On the right end of a laser cutter's gantry an arm carries the moving end of a drag chain and leads its cables round the gantry's cover. The datum is on the cover's outer face, midway between two M8 threads, 80 apart along the travel y, in the edge of a 22 thick base plate right behind it, with x outward: the chain's foot stands at height 210, with M5 screws at x 67 and 123, y -118 and -92; the cover ends at y 160, and behind it the cables pass into a tray that starts at x -170, y 162 to 292, with its floor also at 210. A key must reach an adjusting screw at y 82, height 17; chain and cables load the arm with 10 kg and accelerate at 0.7 g, and 40 are needed a year.

The chain's foot and the tray's floor lie at one height, so a single flat shelf can join them. It is 5 mm S235, laser cut in an L and folded down once to make the flange that bolts through the cover to the base plate.

The shelf runs 170 out from the cover, then turns behind it and stops 2 short of the tray. It stays 8 clear of the cover's rear face. The outer corner has a radius of 150, along the cables' bend. Friction alone holds the cables only to about 0.4 g, not 0.7 g, so ties hold them down before and after the bend. They go through two pairs of slots, 10 long and 4 wide, on both sides of the cables: at x 45 and 145, y 60, and at x -100, y 177 and 277. Even the whole 10 kg at 0.7 g pull with only 69 N, and a nylon tie 4.8 wide holds about 220 N.

The flange is 240 long and 227 high. It extends 17 below the screws, past the base plate's lower edge at 11, and on that edge the load tips: 98 N at 95 mm pulls the two M8 screws with about 850 N together, which is little for them.

A 10 mm hole in the flange lets the key reach the adjusting screw with the arm in place, once the cover's side panel is lifted out from behind the flange; the panel is slotted from below for the M8 screws, which are loosened for this. The chain's four M5 threads are cut in the shelf, where 5 mm are enough.

The part in CadQuery (millimetres):

```python
"""Y chain arm. Carries the moving end of the Y chain, and leads the loom round the cover to the X tray.

The origin lies on the cover's outer face, at y -250 and height 11 from the brief's datum.
"""

import cadquery as cq


def both(half, middle=0):
    return (middle - half, middle + half)


def grid(first, second):
    return [(a, b) for a in first for b in second]


CLEAR = {3: 3.4, 4: 4.5, 5: 5.5, 6: 6.6, 8: 9, 10: 11}
HALF_W = 1100
RAIL_SEAT = 725
PLATE_T = 22
PLATE_TOP = 60
DRIVE_PLATE = (138, 92, 12)
END_Y = 480
END_Z = RAIL_SEAT + PLATE_TOP
END_L = 410
PINION_V = 332
ARM_SCREWS = grid((210, 290), [-PLATE_T / 2])
ARM_T = 5
BIG_CHAIN = (91, 120, 68, 5, 1, grid((50, 76), both(28)))
TRAY_Z = 984
Y_CHAIN_X = 1195
Y_CHAIN_ENDS = (1900, 562)
X_CHAIN_Y = 957
TRAY_W = 170
X_TRAY = (-1060, 930)
X_TRAY_HALF = 65
TIE_SLOT, TIE_HALF, TIE_Y, TIE_X = (10, 4), 50, 310, -100  # slots on both sides of the cables, before and after their bend


def shifted(points, by):
    return [(a + by[0], b + by[1]) for a, b in points]


def swapped(points):
    return [(b, a) for a, b in points]


def rounded(body, corners):
    """Fillets the edge whose middle lies at each point."""
    for point, radius in corners:
        body = body.edges(cq.selectors.NearestToPointSelector(point)).fillet(radius)
    return body


top, end = TRAY_Z - END_Z, X_CHAIN_Y + X_TRAY_HALF - END_Y
start, inner = Y_CHAIN_ENDS[1] + 36 - END_Y, X_TRAY[1] + 2 - HALF_W

# The folded sheet, with an inside radius of its own thickness
fold = (
    cq.Workplane("XZ", origin=(0, start + 10, 0))
    .polyline([
        (TRAY_W - 10, top), (0, top), (0, -28),
        (ARM_T, -28), (ARM_T, top - ARM_T), (TRAY_W - 10, top - ARM_T),
    ])
    .close()
    .extrude(-240)
)
fold = rounded(fold, [
    ((0, start + 130, top), 2 * ARM_T),
    ((ARM_T, start + 130, top - ARM_T), ARM_T),
])

points = [(TRAY_W, end), (inner, end), (inner, END_L + 8), (13, END_L + 8), (13, start), (TRAY_W, start)]
plate = cq.Workplane("XY", origin=(0, 0, top)).polyline(points).close().extrude(-ARM_T)
plate = rounded(plate, [((x, y, top - ARM_T / 2), r) for (x, y), r in zip(points, [150, 5, 5, 8, 2, 5])])

arm = (
    fold.union(plate)
    .copyWorkplane(cq.Workplane("YZ"))
    .pushPoints(ARM_SCREWS)
    .circle(CLEAR[8] / 2)
    .cutBlind(ARM_T)
    # the key reaches the jack screw here
    .pushPoints([(PINION_V, DRIVE_PLATE[2] / 2)])
    .circle(10 / 2)
    .cutBlind(ARM_T)
)
arm = (
    arm.copyWorkplane(cq.Workplane("XY", origin=(0, 0, top)))
    .pushPoints(shifted(swapped(BIG_CHAIN[5]), (Y_CHAIN_X - HALF_W, Y_CHAIN_ENDS[1] - END_Y)))
    .circle(5 / 2)
    .cutBlind(-ARM_T)
    # Cable ties go through these; friction alone doesn't hold the cables
    .pushPoints(grid(both(TIE_HALF, Y_CHAIN_X - HALF_W), [TIE_Y]))
    .slot2D(*TIE_SLOT, 90)
    .cutBlind(-ARM_T)
    .pushPoints(grid([TIE_X], both(TIE_HALF, X_CHAIN_Y - END_Y)))
    .slot2D(*TIE_SLOT)
    .cutBlind(-ARM_T)
)

result = arm
```
